- Upright that carries stirrer, probes and beaker lid, about 0.45 kg. It is lifted 135 mm by hand and must stay upright and hold at any height.
- Datum: y to the rear, z up from the bench; left face at x 166.
- It moves between gables: front one's face at y 63, rear one y 177–182, top z 378.
- Deck, z 295–303, has an opening 8.5 wide at y 182–206.
- A fixed M4 bolt with a wing nut crosses at y 194, z 337.
- Front sliding bracket: M4 at y 75, z 337.
- Lid, z 303–308: slots at y 96–106 and 134–144; M4 screws from below at y 87 and 153.
- Stirrer clamp: M3 at y 109 and 131, z 362 and 382. Probe guide: M4 at y 86 and 160, z 353. Socket plate: tab 14 x 5, y 113–127, from z 395.
- Tray below: top at z 130.5, or 151.5 on its upper level.
- 50 a year.

One flat plate can join all these parts, so it is cut by laser from 8 mm acrylic, which runs in the 8.5 mm deck opening.

A plate held only at the front gable would tip. This one bridges the rear gable at z 380 and sends a 23.5 mm wide leg down through the deck. The foot is at z 138.5, 8 mm above the tray on its lower level. Fully lifted it is at 273.5, still 21.5 mm below the deck, so the leg never leaves its guide. With the tray on its upper level the foot lands on it 13 mm before the holder is fully down, and the lowest probe stays 5.7 mm above the beaker's floor.

The fixed bolt runs in a 5.75 mm slot in the leg. The slot's lower end is at z 200, and the bolt's underside at 335: the lift ends at 135 mm. The wing nut clamps the 8.9 mm strips beside the slot.

The lid's screws enter the plate's edge, where a thread cut in acrylic would not last many rebuilds. Each has a T-shaped slot that holds an ordinary M4 nut. The lower front corner is cut back 3 mm over 12 mm, to lead the holder in behind the front gable.

The model, in build123d:

```python
"""Spine. The leg keeps the holder upright over its whole lift, and its slot ends that lift. On the upper level the tray meets the leg's foot before the beaker meets a probe. Drawn flat: x here is the brief's y, y is its z, and z = 0 is the left face."""

from build123d import *

RIGHT, LEFT, REAR, FRONT, UP, DOWN = (1, 0, 0), (-1, 0, 0), (0, 1, 0), (0, -1, 0), (0, 0, 1), (0, 0, -1)
SHEET, THIN, PLAY = 8, 5, 0.25  # sheets are gauged before they are cut, and taken within 0.2 of their size
THIN_SLOT = 5.5  # for a 5 mm sheet's tab, before the play is added
M3_HOLE = 3.4
M4_HOLE = 4.5
FOOT_H = 8
FLOOR = FOOT_H + SHEET
CHEEK_X, TOWER_LEFT, TOWER_RIGHT = -270, 67, 270
RACK_RIGHT, OUTER_X, TOWER_X = TOWER_LEFT - SHEET, TOWER_RIGHT + SHEET, (TOWER_LEFT + TOWER_RIGHT) / 2
WALL_FRONT, WALL_REAR, CEILING = 33, 248, 295
PANEL_Y, TOWER_BACK_Y, RACK_BACK_Y = 143, 218, WALL_REAR - SHEET
DECK = CEILING + SHEET
BRACKET = 22
BRACKET_HOLE = 12
NUT_WAY = 7.2
PUMP_PITCH = 100
PUMP_X = [-205 + k * PUMP_PITCH for k in range(3)]
VESSEL_Y = 120
GABLE_W = 153
HOLDER_HALF = 57
SPINE_X, SPINE_SHOULDER, SPINE_TOP, SPINE_TOP_HALF, SPINE_R, HOLDER_BRACKET_Z, LIFT = 166, 365, 405, 23, 2.5, 337, 135
SPINE_LEAD_IN = (3, 12)  # leads the holder back in behind the front gable
BRIDGE_Z, LEG_FOOT, LEG_SLOT_OVER = (380, 388), 138.5, 2  # the spine reaches over the rear gable, and its leg runs down behind it through the deck
LEG_SLOT = THIN_SLOT + PLAY
REAR_GABLE = VESSEL_Y + HOLDER_HALF + THIN
SPINE_LEG = (REAR_GABLE + PLAY, REAR_GABLE + 2 * BRACKET_HOLE - PLAY)
LID_TOP = DECK + THIN
LID_TABS, LID_SCREWS = [(VESSEL_Y - 24, VESSEL_Y - 14), (VESSEL_Y + 14, VESSEL_Y + 24)], (VESSEL_Y - 33, VESSEL_Y + 33)
T_SLOT_L, T_NUT_AT, T_NUT_H = 13, 4, 3.4
GUIDE_Z = 349
GUIDE_SCREWS = (86, 160)
CLAMP_SCREWS = [(VESSEL_Y + dy, z) for z in (362, 382) for dy in (-11, 11)]
SOCKET_Z = 395
SOCKET_TAB = 14
SWITCH_Y = 49
SWITCH_Z = (157, 187)
SPACER_LAYERS = 2
SWITCH_X = OUTER_X + SPACER_LAYERS * SHEET


def at(origin, z, x=None):
    """A place with its z axis, and its x axis where that matters."""
    return Location(Plane(origin, x_dir=x, z_dir=z))


def rect(x0, x1, y0, y1, mode=Mode.ADD, r=0):
    with Locations(((x0 + x1) / 2, (y0 + y1) / 2)):
        if r:
            RectangleRounded(x1 - x0, y1 - y0, r, mode=mode)
        else:
            Rectangle(x1 - x0, y1 - y0, mode=mode)


def slot(x0, x1, y0, y1):
    """The slot for a tab of these sizes."""
    rect(x0 - PLAY / 2, x1 + PLAY / 2, y0 - PLAY / 2, y1 + PLAY / 2, Mode.SUBTRACT)


def holes(points, d):
    with Locations(*points):
        Circle(d / 2, mode=Mode.SUBTRACT)


CHEEK_PLANE, LEFT_PLANE, RIGHT_PLANE, SPINE_PLANE = (Plane.YZ.offset(x) for x in (CHEEK_X - SHEET, RACK_RIGHT, TOWER_RIGHT, SPINE_X))
TOWER_CORNERS = [(x, y, way) for x, way in ((TOWER_LEFT, RIGHT), (TOWER_RIGHT, LEFT)) for y in (WALL_FRONT + BRACKET / 2, TOWER_BACK_Y - BRACKET / 2)]
CORNERS = {
    "tower back": [((x, TOWER_BACK_Y + SHEET, 155), REAR, way) for x, way in ((TOWER_LEFT, RIGHT), (TOWER_RIGHT, LEFT))],
    "panel": [((CHEEK_X, PANEL_Y + SHEET, 153), REAR, RIGHT), ((RACK_RIGHT, PANEL_Y + SHEET, 240), REAR, LEFT)],
    "base": [((x, y, FLOOR), way, UP) for x, y, way in TOWER_CORNERS] + [((TOWER_X, TOWER_BACK_Y + SHEET, FLOOR), REAR, UP)],
    "cheek": [((CHEEK_X - SHEET, WALL_FRONT + BRACKET / 2, FLOOR), LEFT, UP)],
    "top": [((x, y, CEILING), way, DOWN) for x, y, way in TOWER_CORNERS + [(CHEEK_X, 179, RIGHT)] + [(x + PUMP_PITCH / 2, PANEL_Y + SHEET, REAR) for x in PUMP_X[:2]]],
    "top back": [((PUMP_X[1] + dx, RACK_BACK_Y, CEILING), DOWN, FRONT) for dx in (-122, 0, 122)],
    "side back": [((x, RACK_BACK_Y, 180), way, FRONT) for x, way in ((CHEEK_X, RIGHT), (RACK_RIGHT, LEFT))],
    "gable": [((TOWER_X + s * (GABLE_W - BRACKET) / 2, VESSEL_Y + way[1] * (HOLDER_HALF + THIN), DECK), UP, way) for way in (FRONT, REAR) for s in (-1, 1)],
    "holder": [((SPINE_X, VESSEL_Y - HOLDER_HALF, HOLDER_BRACKET_Z), LEFT, REAR)],
    "guide": [((SPINE_X, REAR_GABLE, HOLDER_BRACKET_Z), REAR, LEFT)],  # on the rear gable: the spine's leg is clamped to it at any height
    "switch": [((SWITCH_X, SWITCH_Y, z), RIGHT, way) for z, way in zip(SWITCH_Z, (DOWN, UP))],
}
LEGS = [(f"{group} {leg}", at(corner, z, x) * Pos(BRACKET_HOLE, 0, 0)) for group, some in CORNERS.items() for corner, a, b in some for leg, z, x in ((1, a, b), (2, b, a))]


def bracket_holes(plane):
    """The holes for all bracket legs that lie on this panel."""
    local = [(plane.to_local_coords(place.position), place.z_axis.direction.dot(plane.z_dir)) for _, place in LEGS]
    holes([(p.X, p.Y) for p, facing in local if abs(facing) > 0.9 and abs(p.Z - SHEET * (facing > 0)) < 0.01], M4_HOLE)


def t_slot(place):
    """A slot for an M4 screw that enters a panel's edge along +y, and across it one for its nut."""
    with Locations(place):
        rect(-M4_HOLE / 2, M4_HOLE / 2, -1, T_SLOT_L, Mode.SUBTRACT)
        rect(-NUT_WAY / 2, NUT_WAY / 2, T_NUT_AT, T_NUT_AT + T_NUT_H, Mode.SUBTRACT)


def socket_slot(width):
    slot(VESSEL_Y - SOCKET_TAB / 2, VESSEL_Y + SOCKET_TAB / 2, SOCKET_Z, SOCKET_Z + width)


front, rear = VESSEL_Y - HOLDER_HALF + PLAY / 2, VESSEL_Y + HOLDER_HALF - 2 * PLAY
(leg_front, leg_rear), (arch, back) = SPINE_LEG, BRIDGE_Z
slot_top, slot_bottom = HOLDER_BRACKET_Z + LEG_SLOT_OVER, HOLDER_BRACKET_Z - LIFT + (LEG_SLOT - 4) / 2
with BuildPart() as part:
    with BuildSketch() as outline:
        Polygon((front + SPINE_LEAD_IN[0], LID_TOP), (rear, LID_TOP), (rear, arch), (leg_front, arch), (leg_front, LEG_FOOT), (leg_rear, LEG_FOOT), (leg_rear, back),
                (VESSEL_Y + SPINE_TOP_HALF, SPINE_TOP), (VESSEL_Y - SPINE_TOP_HALF, SPINE_TOP), (front, SPINE_SHOULDER), (front, LID_TOP + SPINE_LEAD_IN[1]), align=None)
        fillet(outline.vertices(), SPINE_R)
        with Locations((sum(SPINE_LEG) / 2, (slot_top + slot_bottom) / 2)):
            SlotCenterToCenter(slot_top - slot_bottom, LEG_SLOT, rotation=90, mode=Mode.SUBTRACT)
        for tab in LID_TABS:
            rect(*tab, DECK + PLAY, LID_TOP)
        for y in LID_SCREWS:
            t_slot(Pos(y, LID_TOP))
        socket_slot(THIN_SLOT)
        holes(CLAMP_SCREWS, M3_HOLE)
        holes([(y, GUIDE_Z + SHEET / 2) for y in GUIDE_SCREWS], M4_HOLE)
        bracket_holes(SPINE_PLANE)
    extrude(amount=SHEET)

result = part.part
```
